A belt in a welding robot's forearm carries the drive for turning the torch to the wrist. This is the driven pulley. Distances are to the right of the wrist's middle, in mm.

- Belt: HTD 5M, 9 wide, centred at 82.5. The motor's pulley has 14 teeth and flanges, and its axis is 274 from this one's; the speed must drop about 3.4 times.
- Shaft: 8 mm, with a 2 × 2 × 6 key standing 0.8 proud, ending at 86.7. A 12 mm washer and an M3 screw clamp the pulley there.
- Behind it: a bearing whose inner ring ends at 80, in a fixed nose 28 across that also ends at 80. A fixed flange, 48 across, ends at 75.
- Closed cover from 92.5 outward; pocket 109 across.
- Torque 2.8 N m at peak, in both directions.
- 1,200 a year, running dry.

48 teeth give 48 / 14 = 3.43, and at 75.25 mm across they leave ample room for the belt in the pocket. Aluminium 6061-T6 keeps the wrist light; the blank is turned and the grooves are milled.

The toothed rim is 11 mm wide, from 77 to 88, so the 9 mm belt has 1 mm to spare each side. A flange at each end of the rim, 81 mm across and 1 mm thick, keeps the belt on it: those on the motor's pulley guide the belt only at that end. Both pulleys should have flanges once their axes are more than eight small-pulley diameters apart, here 8 × 22.3 = 178 mm, and these are 274 mm apart. Each flange is an aluminium ring, pressed onto a shoulder 66 mm across and staked once the grooves are milled, since the cutter runs out through both ends; the program draws the rings as one with the pulley. The outer one ends at 89, 3.5 mm short of the cover. The belt isn't forced over the flanges: it goes on together with this pulley.

Space behind is the difficulty. The rim reaches back over the fixed nose, so a recess 32 mm across clears it by 2 mm all round. The pulley's rear flange reaches back to 76, but it is open 62 mm across and so stays 7 mm outside the fixed flange. Inside the recess a boss 12 mm across touches the bearing's inner ring alone; a flat face there would rub on the outer ring.

The key is the most loaded spot. At peak, 2.8 N m / 4 mm = 700 N presses on about 0.8 × 4 mm of keyway: 220 MPa, against a yield near 276. The clamped washer takes part of that.

CAD program (build123d, mm):

```python
"""The driven pulley of the torch's turning axis, axis 6.

Y = 0 is the wrist's middle and Y runs to the left, so the brief's distances to the right are negative here.
"""

import math
from build123d import *

ADD = Mode.ADD
CUT = Mode.SUBTRACT
ORIGIN = (0, 0)


def polar(radius, angle, about=ORIGIN):
    return about[0] + radius * math.cos(math.radians(angle)), about[1] + radius * math.sin(math.radians(angle))


def grid(us, vs):
    return [(u, v) for u in us for v in vs]


def point(side, level, at=ORIGIN):
    u, v = at
    return Vector({"X": (level, u, v), "Y": (u, level, v), "Z": (u, v, level)}[side[-1]])


def sense(side):
    return -1 if side[0] == "-" else 1


def way(side):
    return point(side, sense(side))


def plane(side, level):
    """The plane at that level whose own x and y are the two numbers of a place."""
    along, across = point(side, 0, (1, 0)), point(side, 0, (0, 1))
    return Plane(point(side, level), x_dir=along, z_dir=along.cross(across))


def bends(outline):
    """For each circle of an outline: where the string meets it, the middle of its arc, and where it leaves."""
    pairs = zip(outline, outline[1:] + outline[:1])
    normals = [math.degrees(math.atan2(b[1] - a[1], b[0] - a[0]) - math.acos((a[2] - b[2]) / math.dist(a[:2], b[:2]))) for a, b in pairs]
    arcs = []
    for (u, v, r), first, last in zip(outline, normals[-1:] + normals[:-1], normals):
        sweep = (last - first) % 360 - 360 * (r < 0)
        arcs.append([polar(r, first + sweep * share, (u, v)) for share in (0, 0.5, 1)])
    return arcs


def sketch(outline):
    if len(outline) == 1:
        return Face(Wire.make_circle(outline[0][2], Plane(outline[0][:2])))
    arcs = bends(outline)
    return Face(Wire([edge for arc, onward in zip(arcs, arcs[1:] + arcs[:1]) for edge in (Edge.make_three_point_arc(*arc), Edge.make_line(arc[2], onward[0]))]))


def chamfered(profile):
    """The corners (diameter, level) of a turned section; a third number breaks that corner by so much."""
    corners = []
    for before, here, after in zip(profile[-1:] + profile[:-1], profile, profile[1:] + profile[:1]):
        if len(here) == 2:
            corners.append(here)
            continue
        for other in (before, after):
            share = here[2] / math.hypot((other[0] - here[0]) / 2, other[1] - here[1])
            corners.append((here[0] + share * (other[0] - here[0]), here[1] + share * (other[1] - here[1])))
    return corners


def turned(side, profile, at=ORIGIN, mode=ADD):
    """Revolves a section of corners (diameter, level) about an axis."""
    section = Face(Wire.make_polygon([point(side, level, (at[0], at[1] - d / 2)) for d, level in chamfered(profile)]))
    return revolve(section, Axis(point(side, 0, at), way(side)), mode=mode)


def tube(outer, inner, start, end):
    return [(inner, start), (outer, start), (outer, end), (inner, end)]


def pulley_d(teeth):
    """Across the teeth of an HTD 5M pulley."""
    return round(teeth * 5 / math.pi - 1.14, 2)


def belt_groove(teeth):
    return [(pulley_d(teeth) / 2 - 0.6, 0, 1.6), (pulley_d(teeth) / 2 + 2, 0, 1.6)]


def cut_grooves(axis, teeth, start, end):
    groove = sketch(belt_groove(teeth))
    extrude([plane(axis, start) * Rot(0, 0, 360 * k / teeth) * groove for k in range(teeth)], end - start, dir=way(axis), mode=CUT)


KEYS = {8: (2, 1), 14: (5, 2.3), 19: (6, 2.8), 22: (6, 2.8)}  # DIN 6885: width, and depth in the hub


def keyway(axis, shaft, start, end, mode=CUT, less=0):
    width, depth = KEYS[shaft]
    extrude(plane(axis, start) * Face(Wire.make_polygon(grid((shaft / 4,), (-width / 2 + less, width / 2 - less)) + grid((shaft / 2 + depth - 5 * less,), (width / 2 - less, -width / 2 + less)))), end - start, dir=way(axis), mode=mode)


TEETH_6 = (14, 48)
PULLEY_6_Y = (-88, -77)
FLANGE_6_D = 81  # of the rings that are staked on at both ends of the rim, once the grooves are milled
PULLEY_6 = [(8, -87, 0.3), (62, -87), (62, -89), (FLANGE_6_D, -89), (FLANGE_6_D, -88), (pulley_d(48), -88), (pulley_d(48), -77), (FLANGE_6_D, -77), (FLANGE_6_D, -76), (62, -76), (62, -77), (32, -77), (32, -80), (8, -80, 0.3)]
RELIEF_6 = tube(32, 12, -80, -81)
profile = PULLEY_6
relief = RELIEF_6
teeth = TEETH_6[1]
span = PULLEY_6_Y

with BuildPart() as pulley:
    turned("Y", profile)
    turned("Y", relief, mode=CUT)
    keyway("Y", 8, *span)
    cut_grooves("Y", teeth, *span)

result = pulley.part
```
